Background: the foot of a kitchen robot arm has a hand opening on each side for its plugs and a backup battery. Each needs a removable lid.

- Opening: 52 × 52 mm, centred 8 mm below the middle of a flat face that is at least 81 mm wide and 112 mm high.
- Four M4 threads in that face, on 66 × 96 mm about its middle.
- A 1 mm nitrile gasket lies between, squeezed to 0.8 mm.
- One of the two lids carries a battery holder of 42 × 21 mm on its inside, stuck on over the opening.
- It is hosed and wiped daily, must keep water out, and should have no ledge that holds dirt.
- No load but the gasket's push and the hose.
- 100 a year, two to an arm.

The gasket decides this lid. Its long side spans 96 mm between screws, and a thin sheet would bow there and leak, so the field is 6 mm thick. 6061-T6 plate, milled, gives a flat sealing face without a mould for 100 a year.

The outline is 80 × 110 mm with 7 mm corners. That puts the screws 7 mm inside the edge and stays within the flat face.

The edge is only 0.5 mm thick, and from it the face rises at 45° to the full thickness. Water and grease run off this slope. An edge of 2.5 mm would make, with the gasket's 0.8 mm, a level ledge 3.3 mm deep along the top; this one leaves 1.3 mm.

The screws sit in 8.2 mm counterbores that leave 2.5 mm under them, so their heads bear on a flat and stand largely within the lid's thickness. The inside stays plain, which lets the same lid serve with or without the battery holder. The slope marks the outer face; a dimple there would be a pit of 1.2 mm.

Milling alone doesn't rid the lid of places that hold dirt: a closed ring 0.6 mm wide and up to 3.5 mm deep runs round each 7 mm screw head, and the 3 mm hex socket in each head is a pit of about 2 mm. So each time the lid is fitted, food-grade sealant fills the four rings and the four sockets, and slopes off the 1.3 mm that is left of the ledge. It must cure before the next hosing, and is picked out of the sockets before the lid comes off.

The part in FreeCAD (millimetres):

```python
"""Hatch."""

import FreeCAD as App
import Part
from FreeCAD import Vector

CLEARANCE = {2.5: 2.9, 3: 3.4, 4: 4.5, 5: 5.5, 6: 6.6, 8: 9, 10: 11}
COUNTERBORE = {2.5: 5.3, 3: 6.2, 4: 8.2, 5: 9.5, 6: 11}
HATCH = (80, 110)
HATCH_SCREWS = (66, 96)
HATCH_THICK, HATCH_EDGE, HATCH_RIM, HATCH_CORNER = 6, 0.5, 2.5, 7  # rim: under the screw heads


def corners(wide, high):
    return [(sx * wide / 2, sy * high / 2) for sx, sy in ((1, 1), (-1, 1), (-1, -1), (1, -1))]


def drill(shape, points, d, z0, z1):
    return shape.cut([Part.makeCylinder(d / 2, z1 - z0, Vector(x, y, z0)) for x, y in points])


wide, high = HATCH
hatch = Part.makeBox(wide, high, HATCH_THICK, Vector(-wide / 2, -high / 2, 0))
upright = [e for e in hatch.Edges if e.BoundBox.ZLength > HATCH_THICK / 2]
hatch = hatch.makeFillet(HATCH_CORNER, upright)

# 45 degree bevel all round, down to the straight edge
top = [e for e in hatch.Edges if e.BoundBox.ZMin > HATCH_THICK - 0.01]
hatch = hatch.makeChamfer(HATCH_THICK - HATCH_EDGE, top)

hatch = drill(hatch, corners(*HATCH_SCREWS), COUNTERBORE[4], HATCH_RIM, HATCH_RIM + HATCH_THICK)
hatch = drill(hatch, corners(*HATCH_SCREWS), CLEARANCE[4], 0, HATCH_RIM)

result = hatch
Part.show(result)
```
